- Swivelling body of a spot welding robot, between base drive and shoulder drive; 400 a year.
- Datum: swivel axis and floor-mounting face; x forward, y left.
- Reducer output below: 270 spigot, face z 255, sixteen M12 on radius 122, 11.5° apart about 100° and 260°. Locating pin 8 at x 122. Stop pin 25 at x 208.
- Swivel motor unit: x −130, face z 320, spigot 124, four M12 on 200.
- On the axis: gear bearing 115 × 13 from z 294; cable tube seat 76.
- Gears in the room below: wheel on the axis, 212 across its teeth, z 266 to 288; motor's pinion, 56 across, z 265 to 289.
- Shoulder axis: x 320, z 540. Reducer body 280 against y −60, sixteen M12 on 303. Seal ring 120, y 12 to 32. Motor pilot 114.3 at y 40, four M12 on 200, coaxial within 0.04.
- Arm's stop lug: 50 wide, 90 over its two buffers, radius 202, y −89; range −60° to +120° from upright, stops 1.5° past each end.
- Harness stay: y 72, M8 at (70, 355), (120, 452).
- Cable box: z 274, M6 at (68, 206), (−68, 162).
- Peak torques: swivel 4,900 N m, shoulder 8,200.

Two drives at right angles, 320 mm apart, have to stay true to each other under 8,200 N m. One ductile iron sand casting does this without a joint between them, and a pattern is affordable at 400 a year.

A round platform covers the base reducer. From it a deep web rises to the shoulder ring. Pockets from both sides leave a 24 mm wall in the web, so the metal stays at the edges, where bending needs it. Cores form the gear room and the reducer's room.

The shoulder reducer is held by friction: 8,200 / (0.1515 × 16) = 3.4 kN at each M12. Its register and the motor's are ground in one holding, to keep the 0.04 mm.

Two ears on the ring meet the arm's lug. At peak torque each takes 8,200 / 0.202 = 41 kN, face on. The casting is poured on its side, so draft runs away from the web's middle.

The part in build123d (millimetres):

```python
"""Turning head."""

from collections import namedtuple
from functools import cache
from math import cos, radians, sin, tan
from build123d import *

X, Y, Z = Vector(1, 0, 0), Vector(0, 1, 0), Vector(0, 0, 1)
SHOULDER = (320, 540)  # J2 ahead of J1, and above the mounting face
RANGE = {"J1": (-180, 180), "J2": (-60, 120), "J3": (-80, 180), "J4": (-205, 205), "J5": (-120, 120), "J6": (-180, 180)}
DRAFT = 2
STOCK = 3  # on cast faces that are machined
LEAD_IN = 0.5
O_LEAD, O_LEAD_ANGLE = 2.5, 30  # the cone that an O-ring enters by
FLOAT_PLAY = 0.012  # the least play of a G7 seat, in which a floating bearing's outer ring slides
PITCH = {3: 0.5, 4: 0.7, 5: 0.8, 6: 1, 8: 1.25, 10: 1.5, 12: 1.75, 16: 2, 20: 2.5}
CLEAR = {3: 3.4, 4: 4.5, 5: 5.5, 6: 6.6, 8: 9, 10: 11, 12: 13.5, 16: 17.5, 20: 22}
SINK = {5: 10, 6: 11, 8: 15, 10: 17.5, 12: 20}  # counterbores for cap screws


def circle(pcd, count, start=0, centre=(0, 0)):
    return [polar(pcd / 2, start + 360 * k / count, centre) for k in range(count)]


def polar(radius, angle, centre=(0, 0)):
    return centre[0] + radius * cos(radians(angle)), centre[1] + radius * sin(radians(angle))


def grid(firsts, seconds):
    return [(a, b) for a in firsts for b in seconds]


Reducer = namedtuple("Reducer", "ratio rated length body_d flange_d flange pcd count screw out_d recess out_holes bore kg dowel")
J1_REDUCER = Reducer(35, 1960, 110, 298, 350, (45, 70), 324, 16, 12, 270, 5, {12: [polar(122, side + 11.5 * (k - 3.5)) for side in (100, 260) for k in range(8)]}, 130, 54, (122, 0))
J2_REDUCER = Reducer(171, 4900, 125, 280, 325, (35, 60), 303, 16, 12, 245, 5, {12: circle(200, 18)}, 52, 57, polar(100, 10))
REDUCER_PILOT = 20
Motor = namedtuple("Motor", "kw torque brake square pilot pcd screw shaft reach key tap rotor lengths kg plug")
J1_MOTOR = Motor(3.0, 19, 24, 180, 114.3, 200, 12, 35, 55, 10, 8, 96, (18, 138, 186, 222), 19, "Large power plug")
J2_MOTOR = J1_MOTOR._replace(kw=4.4, torque=28.4, brake=43, rotor=104, lengths=(18, 170, 218, 250), kg=25)
J1_TEETH = (26, 104)
J1_MODULE = 2
J1_MOTOR_AT = (-J1_MODULE * sum(J1_TEETH) / 2, 0)
Stop = namedtuple("Stop", "radius y half width way")  # the buffers' circle and level; half the lug; a buffer's width; the way that the lug points
BUFFER_L = 50
BUFFER_T = 20
STOP_PAST = 1.5  # degrees past the range
Holes = namedtuple("Holes", "way points d depth thread pitch ream counter tip", defaults=(0, 0, False, None, 180))
Seat = namedtuple("Seat", "way point d depth cored fit o_ring through", defaults=(False, False))
Flat = namedtuple("Flat", "way point size stock cored walled")


def point(way, level, spot=(0, 0)):
    a, b = spot
    return Vector(level, a, b) if way.X else Vector(a, level, b) if way.Y else Vector(a, b, level)


def facing(way, origin=(0, 0, 0)):
    return Plane(origin, x_dir=Y if abs(way.X) > 0.9999 else X if abs(way.X) < 0.001 else Z, z_dir=way)


def at(way, level, spot=(0, 0)):
    return facing(way, point(way, level, spot)).location


def drilled(way, level, spots, d, depth, counter=None):
    return Holes(way, [point(way, level, s) for s in spots], d, depth, counter=counter)


def pointed(holes, angle=118):
    """Holes that are drawn with their drill's point."""
    return holes._replace(tip=angle)


def reamed(way, level, spots, d, depth):
    return drilled(way, level, spots, d, depth)._replace(ream=True)


def tapped(way, level, spots, size, thread, depth=None, pitch=None):
    """Tapped holes, drilled three pitches deeper unless a depth is given."""
    pitch = pitch or PITCH[size]
    return Holes(way, [point(way, level, s) for s in spots], size, depth or thread + 3 * pitch, thread, pitch)


def grease_ports(way, level, spots, depth):
    return tapped(way, level, spots, 10, min(10, depth), depth, pitch=1)


def seat(way, level, spot, d, depth, cored=0, fit=True):
    """A round seat with a flat floor; one that fits has a lead-in."""
    return Seat(way, point(way, level, spot), d, depth, cored, fit)


def reducer_seat(way, level, spot, reducer, cored, depth=REDUCER_PILOT + 2):
    return seat(way, level, spot, reducer.body_d, depth, cored)._replace(o_ring=True)


def motor_register(way, level, spot, d, depth):
    """A seat that is bored right through from the gears' side, in one set-up with theirs, and is entered at its far end."""
    return seat(way, level, spot, d, depth)._replace(through=True)


def dowel_holes(way, level, *spots):
    return reamed(way, level, spots, 8, 11)


def zero_hole(way, level, spot):
    """One of the two holes across a joint that take the two-pin mastering gauge when the axis stands at zero"""
    return pointed(reamed(way, level, [spot], 5, 7))


def flat(way, level, spot, size, stock=STOCK, cored=0, walled=False):
    """A milled face, round or oblong."""
    return Flat(way, point(way, level, spot), size, stock, cored, walled)


def case_spots(reducer, centre=(0, 0)):
    return circle(reducer.pcd, reducer.count, 180 / reducer.count, centre)


def motor_spots(motor, centre=(0, 0)):
    return circle(motor.pcd, 4, 45, centre)


def moved(spots, by):
    return [(a + by[0], b + by[1]) for a, b in spots]


def outline(corners):
    """A sketch through corners (x, y) or (x, y, radius)."""
    area = sum(a[0] * b[1] - b[0] * a[1] for a, b in zip(corners, [*corners[1:], corners[0]]))
    with BuildSketch(mode=Mode.PRIVATE) as sketch:
        Polygon(*[c[:2] for c in (corners if area > 0 else corners[::-1])], align=None)
        for x, y, *radius in corners:
            if radius and radius[0]:
                fillet(sketch.vertices().sort_by_distance((x, y, 0))[0], radius[0])
    return sketch.sketch


def oblong(x0, x1, y0, y1, radius=0):
    return [(x0, y0, radius), (x1, y0, radius), (x1, y1, radius), (x0, y1, radius)]


def spun(profile, place=Location()):
    """The solid that a profile of (radius, height) sweeps about the z of a place."""
    return place * Solid.revolve(Plane.XZ * outline(profile).face(), 360, Axis.Z)


def about_y(profile, spot=(0, 0)):
    return spun(profile, at(Y, 0, spot))


def side_view(corners, y=0):
    return Plane.XZ.offset(-y) * outline(corners)


def cutter(cut):
    """The metal that one feature takes away: above its own z = 0 for a flat, below it for a seat or a hole."""
    if isinstance(cut, Flat):
        if isinstance(cut.size, tuple):
            w, h = cut.size
            return Solid.extrude(outline(oblong(-w / 2, w / 2, -h / 2, h / 2, 11)).face(), Z * (cut.stock + 1))
        return Solid.make_cylinder(cut.size / 2, cut.stock + 1)
    r = cut.d / 2
    if isinstance(cut, Seat):
        wide, deep = (O_LEAD * tan(radians(O_LEAD_ANGLE)), O_LEAD) if cut.o_ring else (LEAD_IN, LEAD_IN)
        mouth = [(r + wide, 0), (r, -deep)] if cut.fit else [(r, 0)]
        end = [(r, LEAD_IN - cut.depth), (r + LEAD_IN, -cut.depth)] if cut.through else [(r, -cut.depth)]
        return spun([(0, 0), *mouth, *end, (0, -cut.depth)])
    mouth = [(cut.counter[0] / 2, 0), (cut.counter[0] / 2, -cut.counter[1]), (r, -cut.counter[1])] if cut.counter else [(r, 0)]
    core = r - cut.pitch / 2
    end = [(r, -cut.thread), (core, -cut.thread), (core, -cut.depth)] if 0 < cut.thread < cut.depth else [(r, -cut.depth)]
    return spun([(0, 0), *mouth, *end, (0, -cut.depth - core * tan(radians(90 - cut.tip / 2)))])


def machine(cuts):
    """Cuts faces, seats and holes into the part that is being built."""
    for cut in cuts:
        tool = cutter(cut)
        add([facing(cut.way, p).location * tool for p in (cut.points if isinstance(cut, Holes) else [cut.point])], mode=Mode.SUBTRACT)


def ears(stop, centre, ends, parting, foot):
    """The outlines, at the parting, of the two ears that a lug meets; ends: its angles from upright toward the front; foot: an ear's two corners in the hub."""
    face, outer = stop.half + BUFFER_T - abs(stop.y - parting) * tan(radians(DRAFT)), stop.radius + BUFFER_L / 2 + 4
    corners = [(face, foot[0], 5), (face, outer, 5), (face + 22, outer, 12), (*foot[1], 5)]
    return [Pos(centre[0], 0, centre[1]) * Rot(0, end + side * STOP_PAST, 0) * side_view([(side * x, z, r) for x, z, r in corners], parting) for side, end in zip((-1, 1), ends)]


BASE_H = 185
J1_FACE = BASE_H + J1_REDUCER.flange[1]
PLATFORM_R, PLATFORM_Z, HEAD_TOP = 232, J1_FACE - J1_REDUCER.recess, 320
GEAR_ROOF, J1_SEAT_STEP = 294, 5
CENTRE_SEAT_D = 115 + FLOAT_PLAY  # for the centre gear's floating 6818 bearing
J1_FLOAT = 1  # room over and under the outer ring of the input gear's bearing: the motor alone locates that gear
RING_R, RECESS_R, RING_LEFT = 178, 142, 85
J2_SEAT, J2_MOTOR_FACE = -60, 40
J2_ROOM, J2_RING_D, J2_RING_SEAT = 10, 120, 32  # the floor of the reducer's room; the seal ring in it, and its shoulder
J2_FACE = J2_SEAT - J2_REDUCER.flange[1]
J2_STOP = Stop(202, -89, 25, 50, Y)
WEB = [(52, 262), (52, 400, 60), (150, 590), (400, 560), (425, 402), (226, 262)]
WEB_POCKETS = [[(84, 335, 14), (220, 335, 12), (220, 382, 20), (162, 440, 20), (84, 440, 14)], [(101, 464, 7), (146, 464, 7), (136, 528, 6)]]
WEB_HOLLOW = [(149, 292, 8), (246, 292, 12), (326, 348, 5), (322, 359, 4), (236, 374, 8), (236, 320, 10), (149, 320, 8)]
HEAD_BOX_AT, HEAD_BOX_Z = (0, 184), 274
STOP_PIN_AT, STOP_PIN = (208, 0), (25, 65)
J1_OUT_HOLES = drilled(Z, HEAD_TOP + 7, J1_REDUCER.out_holes[12], CLEAR[12], HEAD_TOP + 7 - J1_FACE, counter=(SINK[12], 36))
J1_MOTOR_HOLES = tapped(Z, HEAD_TOP, motor_spots(J1_MOTOR, J1_MOTOR_AT), 12, 21, 27)
SMALL_BOX_LUGS = [(68, 22), (-68, -22)]
HEAD_BOX_HOLES = tapped(Z, HEAD_BOX_Z, moved(SMALL_BOX_LUGS, HEAD_BOX_AT), 6, 12)
J1_GREASE = grease_ports(Z, HEAD_TOP + 5, grid([0], (-82, 82)), 32)
J2_CASE_HOLES = tapped(-Y, J2_SEAT, case_spots(J2_REDUCER, SHOULDER), 12, 24)
J2_MOTOR_HOLES = tapped(Y, J2_MOTOR_FACE, motor_spots(J2_MOTOR, SHOULDER), 12, 20, 23.5)
J2_GREASE = grease_ports(Y, J2_MOTOR_FACE, [polar(116, 90, SHOULDER)], 30)
WEB_LEFT, STAY_SPOTS = 72, [(70, 355), (120, 452)]
STAY_HOLES = tapped(Y, WEB_LEFT, STAY_SPOTS, 8, 14)
J2_REGISTERS = reducer_seat(-Y, J2_SEAT, SHOULDER, J2_REDUCER, 268), motor_register(-Y, J2_RING_SEAT, SHOULDER, J2_MOTOR.pilot, J2_MOTOR_FACE - J2_RING_SEAT)  # ground true to each other
HEAD_CUTS = [
    flat(-Z, PLATFORM_Z, (0, 0), 2 * PLATFORM_R + 10, 6, cored=216), seat(-Z, PLATFORM_Z, (0, 0), J1_REDUCER.out_d, J1_REDUCER.recess, 216),
    seat(-Z, GEAR_ROOF, (0, 0), CENTRE_SEAT_D, 14.5, 66),
    reamed(-Z, PLATFORM_Z, [STOP_PIN_AT], STOP_PIN[0] - 0.03, 33), dowel_holes(-Z, J1_FACE, J1_REDUCER.dowel),
    zero_hole(-Y, -PLATFORM_R, (0, 261)), zero_hole(X, SHOULDER[0] + RING_R - 1, (-35, SHOULDER[1])),
    flat(Z, HEAD_TOP, J1_MOTOR_AT, (190, 190), 7, walled=True), flat(Z, HEAD_TOP, (0, 0), 92, 7, cored=62, walled=True),
    seat(Z, HEAD_TOP, (0, 0), 76, 13, 62), seat(Z, HEAD_TOP, J1_MOTOR_AT, 124, J1_SEAT_STEP + J1_FLOAT, 102),
    flat(Z, HEAD_BOX_Z, (0, 198), (164, 90), 14, walled=True), J1_OUT_HOLES, J1_MOTOR_HOLES, HEAD_BOX_HOLES, J1_GREASE,
    flat(-Y, J2_SEAT, SHOULDER, 2 * RING_R + 2, cored=268, walled=True), J2_REGISTERS[0], J2_CASE_HOLES,
    seat(-Y, J2_ROOM, SHOULDER, J2_RING_D, J2_RING_SEAT - J2_ROOM), J2_REGISTERS[1],
    flat(Y, J2_MOTOR_FACE, SHOULDER, 262, walled=True), J2_MOTOR_HOLES, J2_GREASE, STAY_HOLES]


@cache
def head_casting():
    with BuildPart() as casting:
        extrude(side_view(WEB), WEB_LEFT, dir=Y, taper=DRAFT)
        extrude(side_view(WEB), 52, dir=-Y, taper=DRAFT)
        fillet([e for side in (0, -1) for e in casting.edges().group_by(Axis.Y)[side]], 6)
        for pocket in WEB_POCKETS:
            for way in (Y, -Y):
                extrude(side_view(pocket, 12 * way.Y), 62, dir=way, taper=-DRAFT, mode=Mode.SUBTRACT)
                fillet(casting.edges(Select.LAST).group_by(Axis((0, 0, 0), way))[0], 4)
        add(spun([(0, 235), (PLATFORM_R, 235), (PLATFORM_R, 278, 8), (146, 287, 6), (143, HEAD_TOP + 1, 6), (0, HEAD_TOP + 7)]))
        pad = [(-219, 0), (-216, 86, 16), (-60, 86), (-60, -86), (-216, -86, 16)]  # under the J1 motor seat
        roof = Solid.extrude(Plane.YZ * outline([(-90, 270), (90, 270), (90, HEAD_TOP + 2), (0, HEAD_TOP + 5), (-90, HEAD_TOP + 2)]).face(), X * -230)
        add(Solid.extrude(outline(pad).face(), Z * 330) & roof)
        extrude(Plane.YZ * outline([(-240, 230), (240, 230), (240, 248.6), (0, 244.2), (-240, 248.6)]), 240, both=True, mode=Mode.SUBTRACT)
        add(about_y([(0, J2_SEAT - STOCK), (RING_R - 2, J2_SEAT - STOCK), (RING_R, 0), (RING_R - 3, RING_LEFT, 14), (0, RING_LEFT)], SHOULDER))
        for ear in ears(J2_STOP, SHOULDER, RANGE["J2"], 0, (158, (112, 122))):
            for way, length in ((-Y, 116), (Y, 8)):
                extrude(ear, length, dir=way, taper=DRAFT)
        add(about_y([(0, J2_SEAT - STOCK), (RING_R + 2, J2_SEAT - STOCK), (RING_R + 4, J2_FACE), (0, J2_FACE)], SHOULDER), mode=Mode.SUBTRACT)
        floor = J2_MOTOR_FACE + STOCK
        add(about_y([(0, floor), (RECESS_R - 2, floor, 8), (RECESS_R, RING_LEFT, 6), (RECESS_R + 10, RING_LEFT), (RECESS_R + 10, 95), (0, 95)], SHOULDER), mode=Mode.SUBTRACT)
    return casting.part


@cache
def head_core():
    """The rooms of the J1 gears and of the J2 reducer, the cable way and a pocket in the web, with their prints"""
    with BuildPart() as core:
        add(spun([(0, 186), (110, 190), (110, GEAR_ROOF, 3), (33, GEAR_ROOF), (33, 368), (0, 370)]))
        add(spun([(0, 262), (56, 262, 3), (56, 300), (51, 305), (51, 368), (0, 370)], Pos(*J1_MOTOR_AT)))  # its lip keeps the input gear's bearing in
        add(about_y([(0, -100), (134, -100), (137, J2_SEAT - STOCK), (135, -24), (152, -20, 6), (152, J2_ROOM, 8), (0, J2_ROOM)], SHOULDER))
        for way, length in ((Y, 108), (-Y, 30)):
            extrude(side_view(WEB_HOLLOW, -52), length, dir=way, taper=1)
    return core.part


with BuildPart() as head:
    add(head_casting())
    add(head_core(), mode=Mode.SUBTRACT)
    machine(HEAD_CUTS)

result = head.part
```
